Six of these hubs, end to end over 152.4 mm, form the magnetic core of an eight-pole servo rotor turning at 3,000 rpm, each passing on up to 11.3 Nm. Each slides cold onto a 37.97 mm shaft whose 6 mm key stands up to radius 21.5 mm, and carries eight arc magnets of 30.5 mm inner radius, 39° wide and 25.3 mm long, which must be placed evenly while being bonded. Three hubs must hold their magnets 7.5° round from the other three, measured from the key, and inertia should be low; 18,000 are needed a year.

At 18,000 a year a straight-through shape can be pressed and sintered in steel, which also carries the magnets' flux. Only the bore is ground, to 38 mm. That leaves 0.03 mm for a bonded fit with no hoop stress in the brittle sintered part.

Eight ribs, 2.9 mm wide and 1.2 mm high, space the magnets with about 0.3 mm of play. They stand 3.75° off the keyway's line. A hub turned end for end puts them 3.75° to the other side, so one tool gives the whole 7.5°.

Eight windows between radius 23 and 27 mm take out about 15% of the section. They lie near the middle of each pole, where the iron behind the magnet carries least flux. The 25.4 mm length is a sixth of the stack. Both ends of the bore are chamfered, so the hub starts easily either way round.

CAD program (CadQuery, mm):

```python
"""Rotor hub."""

import math
import cadquery as cq

STACK = 152.4
POLES, HUBS, SKEW = 8, 6, 7.5  # the rear three hubs are turned over, which skews their magnets by half a cogging pitch
HUB_L = STACK / HUBS
CORE_BORE_R = 19
CORE_R = 30.5
HUB_RIB = (2.4, 2.9, 0.4)  # leaves each magnet 0.3 of play
HUB_CHAMFER, HUB_FLAT = 0.5, 0.2  # lead-in of the bore
ROTOR_KEY = (6, 6, 70)


def in_rib_root(edge):
    """Whether an upright edge lies where a rib meets the core."""
    c = edge.Center()
    return math.isclose(math.hypot(c.x, c.y), CORE_R, abs_tol=1e-4) and abs(c.y) > 0.1


bore_r = CORE_BORE_R
flat_r = CORE_BORE_R + HUB_FLAT

ribs = (
    cq.Workplane("XY")
    .polarArray(CORE_R, SKEW / 2, 360, POLES)
    .rect(*HUB_RIB[:2])
    .extrude(HUB_L)
    .edges("|Z")
    .fillet(HUB_RIB[2])
)

bore = (
    cq.Workplane("XZ")
    .polyline([
        (0, 0),
        (flat_r + HUB_CHAMFER, 0),
        (flat_r, HUB_CHAMFER),
        (bore_r, HUB_CHAMFER),
        (bore_r, HUB_L - HUB_CHAMFER),
        (flat_r, HUB_L - HUB_CHAMFER),
        (flat_r + HUB_CHAMFER, HUB_L),
        (0, HUB_L),
    ])
    .close()
    .revolve(360, (0, 0, 0), (0, 1, 0))
)

keyway = (
    cq.Workplane("XY", origin=(CORE_BORE_R, 0, 0))
    .rect(5.6, ROTOR_KEY[0] + 0.1)
    .extrude(HUB_L)
    .edges("|Z")
    .fillet(0.3)
)

window = (
    cq.Workplane("XY")
    .polyline([(23, -3.8), (27, -5.4), (27, 5.4), (23, 3.8)])
    .close()
    .extrude(HUB_L)
    .edges("|Z")
    .fillet(1.5)
)

hub = (
    cq.Workplane("XY")
    .circle(CORE_R)
    .extrude(HUB_L)
    .union(ribs)
    .edges("|Z")
    .filter(in_rib_root)
    .fillet(0.25)
    .cut(bore)
    .cut(keyway)
)
for i in range(POLES):
    hub = hub.cut(window.rotate((0, 0, 0), (0, 0, 1), (i + 0.5) * 360 / POLES))

result = hub
```
